An axle plate joins two wheel motors to the body of a 10 kg rover. Each wheel pushes up with 24.5 N at x ±198 mm, or 49 N when the rover stands on two diagonal wheels. From the plate's centre, x across and y toward the rover's middle, in mm: the side walls, 6 to 6.4 thick with inner faces at x ±94, stand on top and reach 6 down with tabs 16 long at y 0. A sill's three tabs, 30 wide at x 0 and ±75, come down between y −22 and −16, and its M3 screws pass at (±38, −13).

Motor brackets below and braces above share M3 bolts at x ±115 and ±140, y ±13.5; the braces also hold the side walls. Three motor leads, up to 2 thick, rise at (±75.5, 0), beside guards held by 2.9 mm screws at x ±71 and ±80, y 12. The wheels' inner faces are at x ±168. Twenty a year.

Bending at the side wall's slot decides the thickness. The slot and its corner reliefs leave 26.4 mm of a 44 mm width. At 49 N the moment is 49 × 101 = 4,950 Nmm, which gives 31 MPa in a 6 mm sheet if the brace took nothing. A 4 mm sheet would see 70 MPa, about what acrylic breaks at. So it is 6 mm acrylic, laser cut, with the braces in hand as margin.

The plate is 300 mm long, enough to carry the outer bolts at 140 mm and stay clear of the wheels.

The wall slots are 6.8 mm wide and set 0.2 mm outward, because a thicker wall grows outward from its inner face. The sill's tabs enter open notches in the outer edge, 30.4 mm wide and 6.2 mm deep. Acrylic cracks from sharp corners, and at 49 N the sheet beside the outer notches sees about 21 MPa if the brace took nothing, before a corner raises it. So each of the notches' six inner corners has a relief of 0.6 mm radius, like the wall slots'. A 9 mm hole passes each motor's leads. The bolt holes are 3.4 mm.

The model, in CadQuery:

```python
"""Cross plate."""

import cadquery as cq

PLAY = 0.2  # each side of a sill's tab
CUT_PLAY = 0.4  # between laser-cut tab and slot
SHEET_OVER = 0.4  # extruded acrylic may come this much thicker than its name
M3_CLEAR = 3.4
RELIEF_R = 0.6  # in the corners of slots and notches, against cracks
SHEET = 6
BODY_W = 200
CROSS_L, CROSS_W = 300, 44
FOOT_TAB = 16
SILL_TAB, SILL_TAB_PITCH = 30, 75
SILL_SCREW_X, SILL_SCREW_IN = 38, 9
BOLT_X, BOLT_PITCH = (115, 140), 27  # through brace, cross plate and bracket
GEARBOX_L = 29
CAN_L = 35
CAP_L = 17
BRACKET_T = 2
FACE_X = CROSS_L / 2 - BRACKET_T  # the gearbox's face
SADDLE_X = FACE_X - GEARBOX_L - CAN_L - CAP_L / 2
SADDLE_SCREW_IN = 12
SADDLE_SCREW_PITCH = 9
DUCT_D = 9

foot_slot = (SHEET + SHEET_OVER + CUT_PLAY, FOOT_TAB + CUT_PLAY)
foot_x = (BODY_W - SHEET + SHEET_OVER) / 2
foot_points = [(-foot_x, 0), (foot_x, 0)]
sill_notch = (SILL_TAB + 2 * PLAY, 2 * (SHEET + PLAY))
sill_points = [(i * SILL_TAB_PITCH, -CROSS_W / 2) for i in (-1, 0, 1)]

plate = (
    cq.Workplane("XY")
    .box(CROSS_L, CROSS_W, SHEET, centered=(True, True, False))
    .faces(">Z")
    .workplane(origin=(0, 0, SHEET))
    # slots for the feet's tabs, with relieved corners
    .pushPoints(foot_points)
    .rect(*foot_slot)
    .cutThruAll()
    .pushPoints(foot_points)
    .rect(*foot_slot, forConstruction=True)
    .vertices()
    .circle(RELIEF_R)
    .cutThruAll()
    # notches for the sill's tabs
    .pushPoints(sill_points)
    .rect(*sill_notch)
    .cutThruAll()
    .pushPoints(sill_points)
    .rect(*sill_notch, forConstruction=True)
    .vertices(">Y")
    .circle(RELIEF_R)
    .cutThruAll()
)

for x in BOLT_X:
    plate = plate.rarray(2 * x, BOLT_PITCH, 2, 2).hole(M3_CLEAR)

sill_screw_y = SILL_SCREW_IN - CROSS_W / 2
plate = plate.pushPoints(
    [(-SILL_SCREW_X, sill_screw_y), (SILL_SCREW_X, sill_screw_y)]
).hole(M3_CLEAR)

for x in (-SADDLE_X, SADDLE_X):
    plate = (
        plate.pushPoints([(x, 0)])
        .hole(DUCT_D)
        .pushPoints(
            [
                (x - SADDLE_SCREW_PITCH / 2, SADDLE_SCREW_IN),
                (x + SADDLE_SCREW_PITCH / 2, SADDLE_SCREW_IN),
            ]
        )
        .hole(M3_CLEAR)
    )

result = plate
```
